We need the sleeve that joins a flute's foot joint to the body joint. All distances run from its open mouth.

- The body's tenon is 19.8 mm outside and 10 mm long, with a 19.0 mm bore. It is expanded by hand until it grips, and is pulled and twisted daily.
- The foot's own tube, 19.8 mm outside and 19.0 mm bore, is soldered into the other end. No solder may reach the tenon's seat.
- A tone hole chimney, 16.2 mm outside, stands square to the tube with its axis at 20 mm. The sleeve may touch it and be soldered to it.
- A stiffening ring, 22.2 mm outside, goes over the mouth and is bored to suit the sleeve.
- Outside, a 4.8 mm wide key rib is soldered on and a key's cork stop lands with about 8 N.

Breath condenses inside. It must match a silver-plated flute. 4,000 a year.

The tenon needs a close metal fit and a square stop, and the tube needs a solder seat kept apart from it. One sleeve of nickel silver does both, turned from tube so that its bores and outside run true.

The mouth is bored 19.83 mm for 10 mm, 0.03 mm over the tenon, with a 0.15 mm lead-in. Then comes a shoulder 0.4 mm long at the 19.0 mm bore. It stops the tenon on one side and the tube on the other, and bars the solder's way.

Behind it the tube's seat is 19.9 mm in diameter and 3.6 mm long. A 16.25 mm hole on the chimney's axis notches the sleeve's end. That cuts the lap to 1.5 mm there, but the notch is soldered round the chimney too.

The outside is 20.6 mm, which leaves a wall of about 0.39 mm at the tenon; the ring supports the mouth. Two shallow turned lines run round the outside.

CAD program (FreeCAD, mm):

```python
"""Socket."""

import math

import FreeCAD as App
import Part
from FreeCAD import Vector

BORE = 19
SOCKET_BORE, TENON_L, LEAD_IN = 19.83, 10, 0.15  # honed for the standard 19.8 tenon of a flute's body joint, which is expanded until it grips
SOCKET_D, SOCKET_L, SOCKET_LINES, LINE_R, LINE_DEEP = 20.6, 14, (3.2, 4.1), 0.5, 0.08
SOCKET_SEAT, SOCKET_STOP = 19.9, 0.4  # the tube's solder seat; a shoulder stops the tube and keeps the solder out of the tenon's bore
TUBE_START = TENON_L + SOCKET_STOP
SOLDER_GAP = 0.05  # on the diameter
HOLE_X = (20, 53.5, 87.5)  # D sharp, C sharp, low C
CHIMNEY_D = 16.2
RIM_H = 12

start = Vector(0, SOCKET_BORE / 2 + LEAD_IN, 0)
end = Vector(SOCKET_L, SOCKET_D / 2, 0)
profile = Part.makePolygon([
    start, Vector(LEAD_IN, SOCKET_BORE / 2, 0), Vector(TENON_L, SOCKET_BORE / 2, 0), Vector(TENON_L, BORE / 2, 0), Vector(TUBE_START, BORE / 2, 0),
    Vector(TUBE_START, SOCKET_SEAT / 2, 0), Vector(SOCKET_L, SOCKET_SEAT / 2, 0), end,
]).Edges
line_w = math.sqrt(LINE_R**2 - (LINE_R - LINE_DEEP) ** 2)  # half the width at the surface
for x in reversed(SOCKET_LINES):  # turned lines
    right = Vector(x + line_w, SOCKET_D / 2, 0)
    left = Vector(x - line_w, SOCKET_D / 2, 0)
    profile.append(Part.LineSegment(end, right).toShape())
    profile.append(Part.Arc(right, Vector(x, SOCKET_D / 2 - LINE_DEEP, 0), left).toShape())
    end = left
profile += Part.makePolygon([end, Vector(0, SOCKET_D / 2, 0), start]).Edges
socket = Part.Face(Part.Wire(profile)).revolve(Vector(0, 0, 0), Vector(1, 0, 0), 360)

# soldered round the D sharp chimney
chimney = Part.makeCylinder((CHIMNEY_D + SOLDER_GAP) / 2, RIM_H, Vector(HOLE_X[0], 0, 0))

result = socket.cut(chimney)
Part.show(result)
```
